- Keeps dust and splashed water out of the gap between two links at a robot's elbow (IP54).
- Datum: the middle of the 2 mm gap, on the joint's axis; plus is toward the moving link.
- Moving link: a flat face at +1 mm and a round spigot, 89 mm across, that reaches from there to −1.5 mm.
- Fixed link: a flat, milled ring at −1 mm, from 91 mm to 110 mm across.
- Both links are 110 mm across outside, and nothing may stand out beyond them.
- Motion: ±175° at up to 150°/s, with little drag. Grease is allowed.
- It should be replaceable when the links are apart.
- One per arm, so 400 a year.

A thin lip that rubs lightly on a flat face seals with little drag and forgives small errors in the gap. The ring is press moulded in NBR, which stands grease.

Its heel is 1.5 mm thick and fills the gap from the moving face to 0.5 mm short of the fixed one, so only the lip touches. The bore is moulded at 87.8 mm. Stretched by 1.2 mm onto the spigot, it centres itself while the adhesive on its back sets.

From the heel a lip about 1 mm thick slopes outward to −1.5 mm. The fixed face stands at −1 mm, so it bends the lip back by 0.5 mm and keeps it in contact. The rim is moulded at 106.8 mm and grows to about 108 mm when fitted, which leaves it 1 mm inside the links' skin. At that radius the lip slides at only 0.14 m/s.

The part in OpenSCAD (millimetres):

```openscad
// Medium gap seal.

$fn = 192;

GAP = 1;  // to each side of z = 0
// gap seals: the bore under size, and the lip longer than the gap is wide
SEAL_STRETCH = 1.2;
LIP_BEND = 0.5;

skin = 110;  // the link's diameter at the joint
gear = 90;  // strain wave gear: outside

// Turned profile of (diameter, z).
module turn(profile) {
    rotate_extrude()
        polygon([for (p = profile) [p[0] / 2, p[1]]]);
}

// As moulded. It is stretched onto the moving link's spigot and bonded by its back;
// the face of the fixed link bends its greased lip.
module gap_seal() {
    bore = gear - 1 - SEAL_STRETCH;
    heel = gear + 2.6;
    rim = skin - 2 - SEAL_STRETCH;
    tip = -GAP - LIP_BEND;
    turn([
        [bore, GAP], [heel, GAP], [heel, 0.5],
        [rim, tip + 0.9], [rim, tip],
        [heel, -0.5], [bore, -0.5]
    ]);
}

gap_seal();
```
